We need the cross member that closes each end of a cargo drone's frame. It joins two corner fittings and keeps the arms' lift from folding the frame upward.

Measure from the member's centre. The corners' shoulders stand 195 mm to either side. From each, a tenon 20.2 mm thick and 65.2 mm high reaches 63 mm inward. M5 threads in the tenons' outer faces lie at 142 and 181 mm each side, 25 mm above and below mid-height.

An equipment tray lies flat 35 mm below mid-height, held by 4.8 mm rivets at 0 and 90 mm each side. A cover's foam seal sits 35 mm above. Keep within 30 mm fore and aft.

The worst bending is 425 N m in the vertical plane, constant along the length. It works outdoors. We build 160 a year.

The bending is vertical and constant, and tenons must enter both ends, so a closed box section fits the job. I take 6061-T6 box, 70 mm high and 25 mm wide with 2 mm walls, sawn to 390 mm.

The height puts the tray and the seal on flat faces. Inside, 21 x 66 mm leaves 0.8 mm round the tenons in total, which epoxy fills. Eight 5.5 mm holes go through the outer wall only, so the screws draw that wall up to the tenons and the inner wall stays whole.

Three 4.9 mm rivet holes in the lower wall make the weakest section between the tenons. There, 425 N m gives about 78 MPa, under a third of the alloy's yield.

At 160 a year, a saw stop and a drilling jig are all the tooling it needs.

The model, in CadQuery:

```python
"""End beam."""

import cadquery as cq

DEPTH = 70
BEAM_W = 25
WALL = 2
BEAM_END = 195
BEAM_SCREWS = (142, 181)
SCREW_Z = 25
TRAY_RIVETS = (-90, 0, 90)
CLEAR = {3: 3.4, 4: 4.5, 5: 5.5, 6: 6.6}
RIVET_HOLE = 4.9
SIDES = (1, -1)

beam = (
    cq.Workplane("YZ")
    .rect(BEAM_W, DEPTH)
    .extrude(BEAM_END, both=True)
    .edges("|X")
    .fillet(WALL)
)
bore = (
    cq.Workplane("YZ")
    .rect(BEAM_W - 2 * WALL, DEPTH - 2 * WALL)
    .extrude(BEAM_END, both=True)
)
screws = (
    cq.Workplane("XZ", origin=(0, BEAM_W / 2, 0))
    .pushPoints([(s * x, t * SCREW_Z) for x in BEAM_SCREWS for s in SIDES for t in SIDES])
    .circle(CLEAR[5] / 2)
    .extrude(WALL)
)
rivets = (
    cq.Workplane("XY", origin=(0, 0, -DEPTH / 2))
    .pushPoints([(x, 0) for x in TRAY_RIVETS])
    .circle(RIVET_HOLE / 2)
    .extrude(WALL)
)

result = beam.cut(bore).cut(screws).cut(rivets)
```
